A rubber safety edge runs round the front of a driverless truck and stops it on contact. It needs a continuous holder on the edge of the steel floor plate.

The plate's edge is 25 high and may be drilled and tapped. Seen from above, with x backward and y sideways, its corners are at (-684, ±446) and (-525, ±784), rounded to 60, and the holder ends at x = -335 on both sides. The rubber has a slot 25.4 high and 12 deep that slips over the holder. In the slot stands a foot with a neck 13.6 wide and barbs 15.6 wide; they must catch 2 behind the holder's front. The foot reaches to 6 from the plate.

The rubber must go in unbroken and be replaceable by hand. Expect knocks and wet floors. 120 trucks a year.

One C-shaped rail fits all of it. It is 25 high and 12 deep, to fill the rubber's slot, with walls of 2. Its mouth of 14 lets the neck in and holds the barbs behind the lips.

A constant section two metres long suits an aluminium extrusion, and 6063 doesn't rust on wet floors. The corners have a radius of 60, where the lips stretch by about 11 %. I therefore have the rail bent soft and then aged to T6. One piece without joints leaves no edge to cut the rubber.

Nine M6 screws hold it through 6.6 holes in its back, all on straight runs and no more than 335 apart. Their button heads are 10.5 wide and pass the mouth. They end 5.3 from the plate, just behind the rubber's foot. So the rail is screwed on first and the rubber is pressed in over the screws.

CAD program (CadQuery, mm):

```python
"""Edge rail."""

import cadquery as cq

LEG_Y = 722
SIDES = (-1, 1)
FLOOR_FRONT = -684
FLOOR_NOSE = 446
FLOOR_CORNER_X = -525
FLOOR_R = 60
BUMPER_END = -335
EDGE_RAIL_H, EDGE_RAIL_DEPTH, EDGE_RAIL_WALL, EDGE_RAIL_MOUTH = 25, 12, 2, 14
ROOT_FRONT = -358
LEG_W = 124
LEG_OUT = LEG_Y + LEG_W // 2
CLEARANCE = {3: 3.4, 4: 4.5, 5: 5.5, 6: 6.6, 8: 9, 10: 11, 12: 13.5, 16: 17.5}
FRONT = (-1, 0, 0)
FAR = (0, 1, 0)
DOWN = (0, 0, -1)


def both_v(*half):
    """The corners of an outline that is symmetric about its u axis."""
    return [*half, *[(u, -v) for u, v in half[::-1]]]


FLOOR_EDGE = ((FLOOR_FRONT, FLOOR_NOSE), (FLOOR_CORNER_X, LEG_OUT))


def bumper_fixings():
    """Places on the floor plate's edge, with z pointing outward."""
    nose, corner = cq.Vector(*FLOOR_EDGE[0], 0), cq.Vector(*FLOOR_EDGE[1], 0)
    slant = (corner - nose).cross(cq.Vector(DOWN)).normalized()
    half = [
        (cq.Vector(FLOOR_FRONT, 0.75 * FLOOR_NOSE, 0), cq.Vector(FRONT)),
        (nose + (corner - nose) * 0.2, slant),
        (nose + (corner - nose) * 0.8, slant),
        (cq.Vector(ROOT_FRONT - 60, LEG_OUT, 0), cq.Vector(FAR)),
    ]
    planes = [cq.Plane(origin=(FLOOR_FRONT, 0, 0), normal=FRONT)]
    for at, way in half:
        for s in SIDES:
            planes.append(cq.Plane(origin=(at.x, s * at.y, 0), normal=(way.x, s * way.y, 0)))
    return planes


EDGE_PATH = both_v((BUMPER_END, LEG_OUT), *FLOOR_EDGE[::-1])


def edge_rail_section():
    """The corners (outward, up) of the C-section."""
    half, mouth = EDGE_RAIL_H / 2, EDGE_RAIL_MOUTH / 2
    return both_v(
        (EDGE_RAIL_WALL, half - EDGE_RAIL_WALL),
        (EDGE_RAIL_DEPTH - EDGE_RAIL_WALL, half - EDGE_RAIL_WALL),
        (EDGE_RAIL_DEPTH - EDGE_RAIL_WALL, mouth),
        (EDGE_RAIL_DEPTH, mouth),
        (EDGE_RAIL_DEPTH, half),
        (0, half),
    )


def make_edge_rail():
    """The safety edge's C-rail; it is screwed on before the rubber goes in"""
    path = cq.Wire.makePolygon([cq.Vector(x, y, 0) for x, y in EDGE_PATH]).fillet(FLOOR_R)
    rail = (
        cq.Workplane("YZ", origin=(*EDGE_PATH[0], 0))
        .polyline(edge_rail_section())
        .close()
        .sweep(path)
    )
    for plane in bumper_fixings():
        rail = rail.cut(cq.Workplane(plane).circle(CLEARANCE[6] / 2).extrude(EDGE_RAIL_WALL))
    return rail


result = make_edge_rail()
```
